This is the floor of a small quadcopter's body, and everything in the body is fixed to it. Datum: the craft's centre, x aft, y sideways, in mm.

Four 6 mm thick arms lie against its underside. Their M3 screws come from below at (±22.4, ±14.5) and (±30, 0) and need threads on the deck's top side. M3 posts stand at (-90.3, ±11.4), (±34.3, ±11.4) and (90.7, ±9.6). Control boards sit on a 30.5 mm square of M3 screws at the centre, and a transmitter on a 20 mm square of M2 screws about (56.5, 0).

Two upright camera plates, 2 mm thick, enter with 9 mm long tabs centred at (-80, ±8). The lens reaches x = -92.8 and must not see the deck. A 2.5 mm cable tie wraps the battery leads down at x = 41.4.

Each arm brings 25 N upward from a motor at (±98.5, ±121). Dry outdoor use, 2,000 a year.

The deck is a flat piece full of holes, so I rout it from 2.5 mm phenolic laminate, which is cheap and needs no tooling.

It runs from x = -93.7 to 94 and is 37 mm wide. The arm screws need threads that thin laminate cannot give, so their holes are 4.2 mm for pressed-in nuts. Beside the outer ones I swell the edge to 38.8 mm, which leaves 2.8 mm of wall. Posts and boards get 3.2 mm clearance holes, the transmitter 2.2 mm.

The camera slots are 9.05 x 2.05 mm, close enough to hold the plates upright. A round cutter cannot make a square corner, so each corner has a relief of 0.9 mm radius. Between the front posts the nose is cut back to x = -88, behind the lens.

Slots 2.2 mm wide run along both edges, with 2 mm of laminate outside them, and one pair takes the tie. An 18 x 12 mm vent opens under the boards.

The part in CadQuery (millimetres):

```python
"""Lower deck."""

import cadquery as cq

DECK_T = 2.5
PLATE_T = 2
M2_HOLE = 2.2
M3_HOLE = 3.2
PRESS_NUT_HOLE = 4.2
NOSE_POST, ARM_POST, TAIL_POST = (-90.3, 11.4), (34.3, 11.4), (90.7, 9.6)
ROOT_SCREW = (22.4, 14.5)
KEY_SCREW_X = 30
DECK_HALF_W = 18.5
ROOT_HALF_W = 19.4
TIE_SLOTS, TIE_SLOT_Y, TIE_SLOT_W = [(-72, -57), (-51, -39), (39, 53), (65, 81)], 15.4, 2.2
DECK_WINDOW = (18, 12)
CAMERA_X = -84
CAMERA_W = 14
TAB_X, TAB_L, TAB_PLAY, TAB_RELIEF = 4, 9, 0.05, 0.9
STACK_PITCH = 30.5
VTX_X = 56.5
VTX_PITCH = 20
SIDES = (1, -1)
CORNERS = [(1, 1), (-1, 1), (1, -1), (-1, -1)]  # rear right, front right, rear left, front left
POSTS = [(x, side * y) for x, y in (NOSE_POST, (-ARM_POST[0], ARM_POST[1]), ARM_POST, TAIL_POST) for side in SIDES]


def four(x, y):
    return [(sx * x, sy * y) for sx, sy in CORNERS]


def both_sides(corners):
    """An outline that is symmetric about y = 0, from the corners (x, y, radius) of its right half."""
    return corners + [(x, -y, r) for x, y, r in reversed(corners) if y]


def both_ends(corners):
    """An outline that is symmetric about x = 0, from the corners (x, y, radius) of its rear half."""
    return corners + [(-x, y, r) for x, y, r in reversed(corners) if x]


def plate(corners, thickness):
    """A plate from corners (x, y, radius)."""
    body = cq.Workplane("XY").polyline([c[:2] for c in corners]).close().extrude(thickness)
    for x, y, r in corners:
        body = body.edges("|Z").edges(cq.selectors.NearestToPointSelector((x, y, thickness / 2))).fillet(r)
    return body


def camera_slot():
    x, y, r = (TAB_L + TAB_PLAY) / 2, (PLATE_T + TAB_PLAY) / 2, TAB_RELIEF
    return (
        cq.Workplane("XY", origin=(CAMERA_X + TAB_X, (CAMERA_W + PLATE_T) / 2, 0))
        .moveTo(-x, -y)
        .lineTo(-x, y)
        .threePointArc((-x + r, y + r), (-x + 2 * r, y))
        .lineTo(x - 2 * r, y)
        .threePointArc((x - r, y + r), (x, y))
        .lineTo(x, -y)
        .threePointArc((x - r, -y - r), (x - 2 * r, -y))
        .lineTo(-x + 2 * r, -y)
        .threePointArc((-x + r, -y - r), (-x, -y))
        .close()
        .extrude(DECK_T)
    )


swell = [(31, DECK_HALF_W, 10), (26, ROOT_HALF_W, 10), (13, ROOT_HALF_W, 10), (8, DECK_HALF_W, 10)]  # wall round the press nuts
deck = plate(
    both_sides([(-88, 8.2, 1.2), (-93.7, 8.2, 2.5), (-93.7, 14.6, 3), (-78.5, 14.6, 3), (-74.5, DECK_HALF_W, 2),
                *both_ends(swell)[::-1], (83.5, DECK_HALF_W, 2), (94, 12, 4), (94, 7, 2.5), (90, 4.5, 2)]),
    DECK_T,
)

for start, end in TIE_SLOTS:
    deck = deck.cut(
        cq.Workplane("XY")
        .pushPoints([((start + end) / 2, side * TIE_SLOT_Y) for side in SIDES])
        .slot2D(end - start, TIE_SLOT_W)
        .extrude(DECK_T)
    )
window = cq.Workplane("XY").rect(*DECK_WINDOW).extrude(DECK_T).edges("|Z").fillet(4)
deck = deck.cut(window).cut(camera_slot()).cut(camera_slot().mirror("XZ"))

result = (
    deck.faces(">Z")
    .workplane(origin=(0, 0, 0))
    .pushPoints(POSTS + four(STACK_PITCH / 2, STACK_PITCH / 2))
    .hole(M3_HOLE)
    .pushPoints(four(*ROOT_SCREW) + [(KEY_SCREW_X, 0), (-KEY_SCREW_X, 0)])
    .hole(PRESS_NUT_HOLE)
    .pushPoints([(VTX_X + x, y) for x, y in four(VTX_PITCH / 2, VTX_PITCH / 2)])
    .hole(M2_HOLE)
)
```
